The soft pouch cell of a toy quadcopter needs a holder that keeps it in place in flips and 1 m falls. The cell weighs 9.6 g and stands on edge: 32.5 mm long, 10 mm wide, 17 mm high. Foam strips, 1 mm thick and squeezed to 0.7 mm, go under it and on both sides.

Datum: the cell's middle, x aft, with z = 0 where the holder rests. It rests in two upright ribs of the belly, 0.8 to 1 mm thick, at x −5.0 and +13.05. Each has a slot 12.9 mm wide that is open upward, and the ribs end at z 8.6. The belly's flanks leave 15 mm across at these ribs. Under the front end a circuit board lies at z −1.8. The cell's leads leave its front end above z 13. Frames in the roof press on the cell from above, through a foam strip 2 mm thick that they squeeze to 1.35 mm.

Nothing sharp may touch the pouch. Plan for 100,000 a year.

A pouch cell has no hard case of its own, so I give it a smooth tray: a flat floor and four walls, 0.72 mm thick, moulded in PP.

Inside, the length is the cell's 32.5 mm plus 1 mm of play, and the end walls stop it in a fall. Across, there is room for the squeezed foam on both sides, and the tray comes to 12.7 mm at its floor, which fits the ribs' slots. The long lower edges are rounded inside and out, and the inner rim is chamfered, so no edge cuts the pouch.

The walls are 10 mm high. That holds the lower half of the cell and lets the leads pass over the front wall.

The slots locate the tray sideways but not lengthwise. Thin lugs on its sides therefore stand just inside the two ribs, one behind the front rib and one ahead of the rear rib. The tray drops in from above without a screw.

CAD program (FreeCAD, mm):

```python
"""Cell tray. A flat floor and four walls round the cell. Its lugs stand between the lower body's cradles."""

import math

import FreeCAD as App
import Part
from FreeCAD import Vector

INNER_RIB = 0.8  # cradles and frames inside the body
DRAFT = math.tan(math.radians(0.6))
PAD_ROOM = 0.7
REAR_STRUT = [(83.8, 40.3), (106.4, 2.7)]
REAR_TAB = (REAR_STRUT[0][0], 1.4, 42.6)
CELL_X, CELL_SIZE, CELL_PLAY = 54.5, (32.5, 10, 17), 1  # front face; length with the protection board; play along it
TRAY_HEIGHT = 10
TRAY_WALL = 0.72
TRAY_CORNER = 2.2
TRAY_LUG = 0.9
CELL_MIDDLE = CELL_X + CELL_SIZE[0] / 2
TRAY_LENGTH, TRAY_WIDTH = CELL_SIZE[0] + CELL_PLAY + 2 * TRAY_WALL, CELL_SIZE[1] + 2 * (PAD_ROOM + TRAY_WALL) - 0.1
CRADLES = (65.75, REAR_TAB[0])


def block(x, y, length, width, z0, z1, draft=DRAFT):
    """A rib or pad, length x width at z0, that widens toward z1 by its draft."""
    grow = draft * abs(z1 - z0)
    wires = []
    for z, more in ((z0, 0), (z1, grow)):
        dx, dy = length / 2 + more, width / 2 + more
        wires.append(Part.makePolygon([
            Vector(x - dx, y - dy, z),
            Vector(x + dx, y - dy, z),
            Vector(x + dx, y + dy, z),
            Vector(x - dx, y + dy, z),
            Vector(x - dx, y - dy, z),
        ]))
    return Part.makeLoft(wires, True, True)


def long_edges(shape, z):
    """The two edges along X at height z, one on each side of the middle."""
    return [e for e in shape.Edges if abs(e.CenterOfMass.z - z) < 1e-4 and abs(e.CenterOfMass.y) > 1]


tray = block(0, 0, TRAY_LENGTH, TRAY_WIDTH, 0, TRAY_HEIGHT)
tray = tray.makeFillet(TRAY_CORNER, long_edges(tray, 0))
for x, way in zip(CRADLES, (1, -1)):
    lug = block(x - CELL_MIDDLE + way * (INNER_RIB + 0.25), 0, INNER_RIB, TRAY_WIDTH + 2 * TRAY_LUG, TRAY_CORNER + 0.5, TRAY_HEIGHT)
    tray = tray.fuse(lug).removeSplitter()

bay = block(0, 0, TRAY_LENGTH - 2 * TRAY_WALL, TRAY_WIDTH - 2 * TRAY_WALL, TRAY_WALL, TRAY_HEIGHT)
bay = bay.makeFillet(TRAY_CORNER - TRAY_WALL, long_edges(bay, TRAY_WALL))
tray = tray.cut(bay)

# inner rim of the top face
rim = [
    e for e in tray.Edges
    if abs(e.CenterOfMass.z - TRAY_HEIGHT) < 1e-4
    and abs(e.CenterOfMass.x) < TRAY_LENGTH / 2
    and abs(e.CenterOfMass.y) < TRAY_WIDTH / 2
]
tray = tray.makeChamfer(0.3, rim)

result = tray
Part.show(result)
```
